Please design the outer shell of the frame for a crane-hung clamshell bucket. It ties the rotator above to the hinge pins below.

Datum: midway between the two hinge axes, z up. The axes run across at x = ±372, z = 0. Each carries a 96 mm round boss in both of your sides. The moving hubs reach y = ±236, so keep your inner faces beyond 238. The rotator seats at z = 318 with six M16 bolts on a 173 mm circle, and its hoses need a 130 mm hole in the centre. A 15 mm backing plate and two upright inner walls (y = 180 to 188) get welded inside. High on each side goes a shallow recess: a 256 × 60 mm window, closed from inside by a welded 3 mm plate of 280 × 84 mm. A rating plate goes on the +y side with four M4 screws at 96 × 46 mm, centred at x = 0, z = 70.

At stall each boss pulls its side outward along x with about 57 kN. The hanging weight is 2.3 tonnes. Outdoors, wet grit. 60 a year.

One piece can be both sides and the top, so no weld has to join top and sides at the shoulders. I cut it from 8 mm S355 by laser and bend it four times: 15 degrees at each knee, 75 at each shoulder. The outside radii are 28 and 45 mm, so the tightest inside radius is 20 mm, 2.5 times the thickness.

The sides stand at y = ±247 outside and 239 inside, 3 mm clear of the hubs. They lean in to a flat top of 312 × 334 mm, which holds the bolt circle with room to spare. Round each hinge the side ends in a 66 mm nose, leaving 18 mm of plate round the 96.4 mm boss hole. The 0.4 mm lets a turned boss drop into a cut hole before welding.

The ends slope from the noses up to the flat top, and the lower edge is a shallow arch. Each leaning panel has a 256 × 60 mm window. The rotator holes are drilled after welding, through the backing plate as well.

The part in build123d (millimetres):

```python
"""Hood."""

from math import acos, atan2, cos, degrees, dist, radians, sin, sqrt, tan
from build123d import *

def around(r, angle, centre=(0, 0)):
    return centre[0] + r * cos(radians(angle)), centre[1] + r * sin(radians(angle))


HINGE_X = 372
PLAY = 0.4  # least play of a turned boss in its cut hole before welding
HOOD_T, HOOD_Y, HOOD_Z, TOP_X = 8, 247, 318, 156
KNEE_Z, KNEE_R, LEAN, SHOULDER_R = 149, 28, 15, 45  # outside radii
END_SLOPE, NOSE_R = 43.5, 66
CHIN, BELLY, ARCH_R = (368, -16, 62), (225, -121, 40), 520
ARCH_Z = BELLY[1] - sqrt((ARCH_R + BELLY[2]) ** 2 - BELLY[0] ** 2)
WALL_TOP = KNEE_Z - KNEE_R * tan(radians(LEAN / 2))
PANEL_FOOT = around(KNEE_R, LEAN, (HOOD_Y - KNEE_R, WALL_TOP))
PANEL_L = (HOOD_Z - SHOULDER_R * (1 - sin(radians(LEAN))) - PANEL_FOOT[1]) / cos(radians(LEAN))
TOP_Y = PANEL_FOOT[0] - PANEL_L * sin(radians(LEAN)) - SHOULDER_R * cos(radians(LEAN))
RECESS_L = 256
RECESS_H = 60
RECESS_R = 14
RECESS_AT = 84
ROTATOR_HOLE = 130
ROTATOR_PCD = 173
ROTATOR_BOLTS = 6
ROTATOR_BOLT_D = 17
BOSS_D = 96
RATING_Z = 70
RATING_HOLES = (96, 46)


def edge_x(z):
    """Where the frame's sloping end lies at height z."""
    return HINGE_X + (NOSE_R - z * cos(radians(END_SLOPE))) / sin(radians(END_SLOPE))


def outline(*corners):
    """A face bounded by lines and arcs, anticlockwise round corners (x, y) and circles (x, y, r); r < 0 is hollow."""
    rounds = [(*c, 0)[:3] for c in corners]
    pairs = list(zip(rounds, rounds[1:] + rounds[:1]))
    normals = [degrees(atan2(b[1] - a[1], b[0] - a[0]) - acos(max(-1, min(1, (a[2] - b[2]) / dist(a[:2], b[:2]))))) for a, b in pairs]
    with BuildSketch() as face:
        with BuildLine():
            for (a, b), before, after in zip(pairs, normals[-1:] + normals, normals):
                start, end = around(a[2], after, a), around(b[2], after, b)
                if a[2]:
                    sweep = (after - before) % 360 - 360 * (a[2] < 0)
                    ThreePointArc(around(a[2], before, a), around(a[2], before + sweep / 2, a), start)
                if dist(start, end) > 0.001:
                    Line(start, end)
        make_face()
    return face.sketch


def mirrored(*corners):
    """The right half of an outline, and its mirror image after it."""
    return [*corners, *[(-c[0], *c[1:]) for c in reversed(corners) if c[0]]]


def side_face(*top, inset=0):
    """A side wall: the arch, belly and hinge noses that all walls share, then its own upper corners."""
    rounds = [(x, z, r - inset) for x, z, r in ((0, ARCH_Z, -ARCH_R), BELLY, CHIN, (HINGE_X, 0, NOSE_R))]
    with BuildSketch() as face:
        add(outline(*mirrored(*rounds, *top)))
        with Locations((-HINGE_X, 0), (HINGE_X, 0)):
            Circle((BOSS_D + PLAY) / 2, mode=Mode.SUBTRACT)
    return face.sketch


def panel_face():
    """The hood's leaning side, with the window of the recess."""
    with BuildSketch() as face:
        add(outline(*mirrored((edge_x(PANEL_FOOT[1]), 0), (edge_x(PANEL_FOOT[1] + PANEL_L * cos(radians(LEAN))), PANEL_L))))
        with Locations((0, RECESS_AT)):
            RectangleRounded(RECESS_L, RECESS_H, RECESS_R, mode=Mode.SUBTRACT)
    return face.sketch


PANEL = Plane((0, -PANEL_FOOT[0], PANEL_FOOT[1]), x_dir=(1, 0, 0), z_dir=(0, -cos(radians(LEAN)), sin(radians(LEAN))))
ROTATOR_SPOTS = [around(ROTATOR_PCD / 2, k * 360 / ROTATOR_BOLTS) for k in range(ROTATOR_BOLTS)]
RATING_SPOTS = [(i * RATING_HOLES[0] / 2, j * RATING_HOLES[1] / 2) for i in (-1, 1) for j in (-1, 1)]

with BuildPart() as hood:
    with BuildSketch(Plane.XZ.offset(HOOD_Y)):
        add(side_face((edge_x(WALL_TOP), WALL_TOP)))
    extrude(amount=-HOOD_T)
    with BuildSketch(Plane.XY.offset(WALL_TOP)):
        with Locations((0, HOOD_T / 2 - HOOD_Y)):
            Rectangle(2 * edge_x(PANEL_FOOT[1]), HOOD_T)
    revolve(axis=Axis((0, KNEE_R - HOOD_Y, WALL_TOP), (-1, 0, 0)), revolution_arc=LEAN)
    with BuildSketch(PANEL):
        add(panel_face())
    extrude(amount=-HOOD_T)
    with BuildSketch(Plane.XZ.offset(TOP_Y)):
        with Locations((0, HOOD_Z - HOOD_T / 2)):
            Rectangle(2 * TOP_X, HOOD_T)
    revolve(axis=Axis((0, -TOP_Y, HOOD_Z - SHOULDER_R), (1, 0, 0)), revolution_arc=90 - LEAN)
    mirror(about=Plane.XZ)
    with BuildSketch(Plane.XY.offset(HOOD_Z)):
        Rectangle(2 * TOP_X, 2 * TOP_Y)
        Circle(ROTATOR_HOLE / 2, mode=Mode.SUBTRACT)
        with Locations(*ROTATOR_SPOTS):
            Circle(ROTATOR_BOLT_D / 2, mode=Mode.SUBTRACT)
    extrude(amount=-HOOD_T)
    with BuildSketch(Plane.XZ.offset(-HOOD_Y)):  # M4 for the rating plate
        with Locations(*[(x, RATING_Z + z) for x, z in RATING_SPOTS]):
            Circle(2)
    extrude(amount=HOOD_T, mode=Mode.SUBTRACT)

result = hood.part
```
